Reagent rises through a filling valve into a hand pump's cylinder and must not run back during delivery. This part is the valve's moving seal.

- Seat: an upward ring, 10.6 mm across, with a crest 0.4 mm wide. Support ribs inside it lie 0.3 mm below the crest.
- Chamber round the seal: 13.3 mm across.
- Holder: three ribs, 5 mm high, their lower ends 2.6 mm above the crest. Their tips lie on a circle of 1.94 mm at the foot and 1.8 mm at the top, under a flat ceiling.
- Opens at about 0.025 bar of suction.
- Closes by itself in liquids up to 2.0 g/ml, and holds 1 bar from above.
- No metal; changed by hand.
- Dilute acids, alkalis, bleach and ethanol at 15 to 40 °C; autoclaved at 121 °C.
- 15,000 a year.

With metal ruled out, the seal has to be its own spring. It is a disc with a stem, pressed and cured in EPDM, which suits watery chemicals and stands 121 °C.

From the stem's shoulder to the sealing face it measures 2.85 mm, made up of a 2 mm hub and a 0.85 mm disc. The holder leaves 2.6 mm, so the disc is bent by 0.25 mm and shuts in a liquid of any density. The opening pressure of 0.025 bar is an estimate, to be tested.

The disc is 11.8 mm across and reaches 0.4 mm past the crest all round. Under pressure its middle settles on the support ribs. The hub leaves 1.75 mm above the seated rim for it to lift.

The 2.4 mm stem is pinched by the holder's ribs and has a tapered tip to lead it in. The mould parts at the back of the disc, so no flash lies on the sealing face.

The model, in FreeCAD:

```python
"""Valve seal."""

import FreeCAD as App
import Part
from FreeCAD import Vector

DISC_T, HUB_D, HUB_H, STEM_D = 0.85, 3, 2, 2.4  # a rubber disc, bent over its seat
SEAL_D = 11.8


def turn(profile):
    """Revolves (radius, height) points about the z axis."""
    points = [Vector(r, 0, z) for r, z in profile]
    section = Part.Face(Part.makePolygon(points + points[:1]))
    return section.revolve(Vector(0, 0, 0), Vector(0, 0, 1), 360)


d = SEAL_D

hub = DISC_T + HUB_H
valve = turn([(0, 0), (d / 2, 0), (d / 2, DISC_T), (HUB_D / 2, DISC_T), (HUB_D / 2, hub), (STEM_D / 2, hub), (STEM_D / 2, hub + 3), (0.8, hub + 3.6), (0, hub + 3.6)])

result = valve
Part.show(result)
```
